- Closes the rear axle beam of a mower from below, and serves as a skid when the tail drops off a kerb.
- Datum: the middle of the wheels' axis, 86 mm above the lawn; x across, y rear, z up, in mm.
- The beam's open underside is flat at z 0. It reaches x ±110, and from y −69 to 52 in the middle.
- Screw points in the beam: 4.8 mm at (±33, −37) and (±35, 23), which go on into the chassis; M4 at (±86, ±24).
- Two fixed axles, 12 mm in diameter, leave along the x axis at both ends.
- Clamp screws inside hang down to z −15 at x ±99, y ±10.
- At least 45 mm must stay free above the lawn.
- Load: the mower's tail, 80 N, set down on a stone or edge.
- Wet grass and grit. It comes off for wheel service. 60,000 a year.

A skid that scrapes over stone needs a tough material with some stiffness, so the cover is moulded in glass-filled nylon with a 2.5 mm wall.

From wheel to wheel it is a half barrel of 31 mm radius, which clears the clamp screws with room to spare. In the middle it widens to the beam's outline. Its belly slopes down from the front and up again at the rear, so an edge slides along it and doesn't catch.

Nine ribs, 2.2 to 2.6 mm wide and nearly 3 mm proud, fan out over the underside. They take the scratches instead of the wall. The lowest ribs stay about 52 mm above the lawn.

The eight screws sit in deep wells, with 4 mm of seat under the large heads and 3 mm under the M4 ones, so no head touches the ground. Notches 13 mm wide at both ends let the axles through. They let water in too, and without a drain up to 22 mm of it would stand in the cover, round the clamp screws. So two 6 mm holes go through its lowest line, at x ±12, y 0, between the ribs.

CAD program (CadQuery, mm):

```python
"""Axle cover. Here z 0 is the lawn, and the middle of the wheels' axis, the brief's datum, lies at (0, 175, 86)."""

import math
import cadquery as cq

WALL = 2.5
DRAFT = 1
FINE = 0.6  # draft of ribs, bosses and bores
REAR_Y = 175
WHEEL_R = 86
STUB_D = 12
BARREL_R, BARREL_X, AXLE_BOLTS, AXLE_SCREWS = 31, 110, [(33, 138), (35, 198)], [(86, 151), (86, 199)]
SKID_PLAN = [(69, 106, 4), (76, 146, 2), (47, 200, 2), (47, 227, 4)]


def tan(degrees):
    return math.tan(math.radians(degrees))


def pairs(points):
    """Each point and its twin on the other side."""
    return [(side * x, y) for x, y in points for side in (1, -1)]


def both(half):
    """A whole outline from its half on +x."""
    return [*half, *((-x, *rest) for x, *rest in reversed(half))]


def rect(x0, x1, y0, y1, r=0):
    return [(x0, y0, r), (x1, y0, r), (x1, y1, r), (x0, y1, r)]


def outline(points, z=0, inset=0):
    """A closed wire through counterclockwise (x, y, corner radius), moved inward by inset, which also comes off the radii."""
    spots = [cq.Vector(x, y, z) for x, y, _ in points]
    ways = [(b - a).normalized() for a, b in zip(spots, spots[1:] + spots[:1])]
    corners = []
    for k, (_, _, r) in enumerate(points):
        a, b = ways[k - 1], ways[k]
        sine = a.cross(b).z
        corner = spots[k] + (b - a) * (inset / sine)
        if r:
            r = max(r - math.copysign(inset, sine), 0.3)
        half = a.getAngle(b) / 2
        corners.append((
            corner - a * (r * math.tan(half)),
            corner + (b - a).normalized() * (r / math.cos(half) - r),
            corner + b * (r * math.tan(half)),
            r,
        ))
    edges = []
    for here, there in zip(corners, corners[1:] + corners[:1]):
        if here[3]:
            edges.append(cq.Edge.makeThreePointArc(*here[:3]))
        edges.append(cq.Edge.makeLine(here[2], there[0]))
    return cq.Wire.assembleEdges(edges)


def taper(points, z0, z1, draft=DRAFT, inset=0):
    """A drafted extrusion that narrows from z0 toward z1; the outline holds at z0."""
    wires = [outline(points, z0, inset), outline(points, z1, inset + abs(z1 - z0) * tan(draft))]
    return cq.Workplane(obj=cq.Solid.makeLoft(wires, True))


def pegs(points, d, z0, z1):
    """Round posts or holes, d across at z0, that widen down toward z1."""
    height = z0 - z1
    cone = cq.Solid.makeCone(
        d / 2, d / 2 + height * tan(FINE), height, cq.Vector(0, 0, z0), cq.Vector(0, 0, -1)
    )
    return cq.Workplane("XY").pushPoints(points).eachpoint(cone)


def holes(points, d, z0, z1):
    return cq.Workplane("XY", origin=(0, 0, z0)).pushPoints(points).circle(d / 2).extrude(z1 - z0)


def rib(a, b, z0, z1, thick=1.8):
    """A drafted rib from a to b, rooted at z0."""
    a, b = cq.Vector(*a), cq.Vector(*b)
    side = (b - a).normalized().cross(cq.Vector(0, 0, thick / 2))
    return taper([(p.x, p.y, 0) for p in (a + side, b + side, b - side, a - side)], z0, z1, FINE)


def under(line, rise=0):
    """All that lies under a line (y, z)."""
    points = [*((y, z + rise) for y, z in line), (line[-1][0], -20), (line[0][0], -20)]
    return cq.Workplane("YZ").polyline(points).close().extrude(320, both=True)


def barrel(r):
    return cq.Workplane("YZ", origin=(0, REAR_Y, WHEEL_R)).circle(r).extrude(120, both=True)


def skid_body(inset):
    """The cover as a solid: a half barrel from wheel to wheel, and a sloping skid in the middle."""
    belly = under([(90, 96), (112, 75), (124, 69), (170, 55.2), (185, 55.6), (232, 76)], inset * 1.1)
    round_part = barrel(BARREL_R - inset).intersect(
        taper(rect(-BARREL_X, BARREL_X, 130, 220), WHEEL_R, 50, inset=inset)
    )
    return round_part.union(taper(both(SKID_PLAN), WHEEL_R, 50, 2, inset).cut(belly))


def pairs_of_lines(lines):
    return [tuple((side * x, y) for x, y in line) for line in lines for side in (1, -1)]


cover = skid_body(0)
fan = [((0, 112), (0, 226)), *pairs_of_lines([((20, 112), (28, 226)), ((41, 112), (52, 200)), ((61, 114), (76, 200)), ((93, 148), (93, 202))])]
rib_limit = skid_body(0.5).translate((0, 0, -3.2))
for a, b in fan:
    cover = cover.union(rib(a, b, WHEEL_R - 3, 50, 2.8).intersect(rib_limit))
cover = cover.cut(skid_body(WALL))

bolts, screws = pairs(AXLE_BOLTS), pairs(AXLE_SCREWS)
cover = (
    cover
    .union(skid_body(1).intersect(pegs(bolts, 15, WHEEL_R, 50)))
    .union(skid_body(0.8).intersect(pegs(screws, 11.4, WHEEL_R, 55)))
    .cut(pegs(bolts, 10.4, WHEEL_R - 4, 48))
    .cut(pegs(screws, 7.5, WHEEL_R - 3, 55))
    .cut(holes(bolts, 5.3, WHEEL_R - 4, WHEEL_R))
    .cut(holes(screws, 4.4, WHEEL_R - 3, WHEEL_R))
    .cut(barrel((STUB_D + 1) / 2))
)
# Drain holes through the lowest line, between the ribs
cover = cover.cut(holes(pairs([(12, REAR_Y)]), 6, 54, 59))

result = cover
```
